Needed: the driven carrier of a four-roller tube pump in a laboratory stainer, 3,000 a year. Heights are in mm from its seat on the motor shaft.
- Shaft: 6 diameter with a flat 2.5 from the axis, ending at 11.5; 10 rpm, up to 0.6 N·m at stall.
- Four steel pins, 3 × 14, on an 18 radius at 90°, held tight here; their upper ends enter a cap whose underside is at 12 and must reach 14.9. A 6 mm spigot in the middle of the cap reaches down to the shaft's end.
- Rollers 10 in diameter and 8.6 long turn on the pins below the cap, with about 0.4 end play.
- Each roller carries up to 33 N radially at mid-length.
- The pump race is on a sprung arm that swings outward; closed, it starts at 24 radius.
- Occasional drops of methanol or water.

The pins are held at both ends, so this part needs only a thin disc and a hub. Acetal bears the light rubbing of the roller faces and resists the liquids; moulding forms the shaft's flat directly.

The disc is 46 mm across, 1 mm inside the race, and 3 mm thick, which leaves 9 mm under the cap for an 8.6 mm roller. The pin holes are blind, with a 0.9 mm floor that sets the pins' height, and 0.05 mm tight. Half of 33 N on a 3 × 2.1 mm seat is 2.6 MPa.

The 10 mm hub rises to the cap. Its bore is 0.08 mm tight on the shaft for the first 6 mm, then has half a degree of draft to release the core. The draft also lifts the flat off the shaft by up to 0.04 mm, so it drives mainly over the first 6 mm. A full stall will mark it once the press fit has relaxed: the peak pressure is about 3 × 600 / (6 × 1.66²) = 109 MPa, well over acetal's yield of about 65 MPa. Yielded right across, those 6 mm carry 65 × 6 × 1.66² / 2 = 537 N·mm; the drafted length takes the rest as the shaft sinks in and meets it, so the rotor is marked but still driven.

The part in build123d (millimetres):

```python
"""Rotor."""

from math import cos, radians, sin, tan
from build123d import *

def polar(r, angle):
    return r * cos(radians(angle)), r * sin(radians(angle))


DRAFT = 1
PRESS = 0.08  # interference in plastics
SHAFT_D = 6
FLAT = 2.5
GEAR_W = 6
HUB = 11
ROLLER_CIRCLE = 18
PIN_D = 3
PIN_FLOOR = 0.9
ROLLERS = [polar(ROLLER_CIRCLE, 90 * n) for n in range(4)]
ROTOR_Z = 162.5
CAP_Z = 174.5
SUB, BELOW = Mode.SUBTRACT, (Align.CENTER, Align.CENTER, Align.MIN)


def at_z(z):
    return Plane.XY.offset(z)


def lean(height, angle=DRAFT):
    return height * tan(radians(angle))


def rect(u, v, radius=0):
    """A rectangle from u[0] to u[1] and from v[0] to v[1]."""
    with BuildSketch() as s:
        with Locations((sum(u) / 2, sum(v) / 2)):
            Rectangle(abs(u[1] - u[0]), abs(v[1] - v[0]))
        if radius:
            fillet(s.vertices(), radius)
    return s.sketch


def turned(outline, bore=0):
    with BuildPart() as p:
        with BuildSketch(Plane.XZ):
            Polygon((bore / 2, outline[0][1]), *outline, (bore / 2, outline[-1][1]), align=None)
        revolve(axis=Axis.Z)
    return p.part


def pegs(plane, points, d, height, taper=0, mode=Mode.ADD):
    """Feature: round bosses that stand on the plane and narrow by taper."""
    peg = turned([(d / 2, 0), (d / 2 - lean(abs(height), taper), height)])
    add([plane * Pos(*point) * peg for point in points], mode=mode)


def holes(plane, points, d, depth, taper=0):
    pegs(plane, points, d, depth, taper, SUB)


def flatted(d, flat):
    with BuildSketch() as s:
        Circle(d / 2)
        add(rect((flat, d), (-d, d)), mode=SUB)
    return s.sketch


def shaft_seat():
    """Feature: the press seat on a flatted shaft. Its far end has draft."""
    seat = flatted(SHAFT_D - PRESS, FLAT)
    extrude(seat, GEAR_W, mode=SUB)
    extrude(at_z(GEAR_W) * seat, HUB - GEAR_W, taper=-0.5, mode=SUB)


hub_top = CAP_Z - ROTOR_Z
with BuildPart() as p:
    Cylinder(ROLLER_CIRCLE + 5, 3, align=BELOW)
    pegs(at_z(3), [(0, 0)], 10, hub_top - 3, DRAFT)
    shaft_seat()
    holes(at_z(HUB), [(0, 0)], SHAFT_D + 0.4, hub_top, -DRAFT)
    holes(at_z(PIN_FLOOR), ROLLERS, PIN_D - 0.05, 3)

result = p.part
```
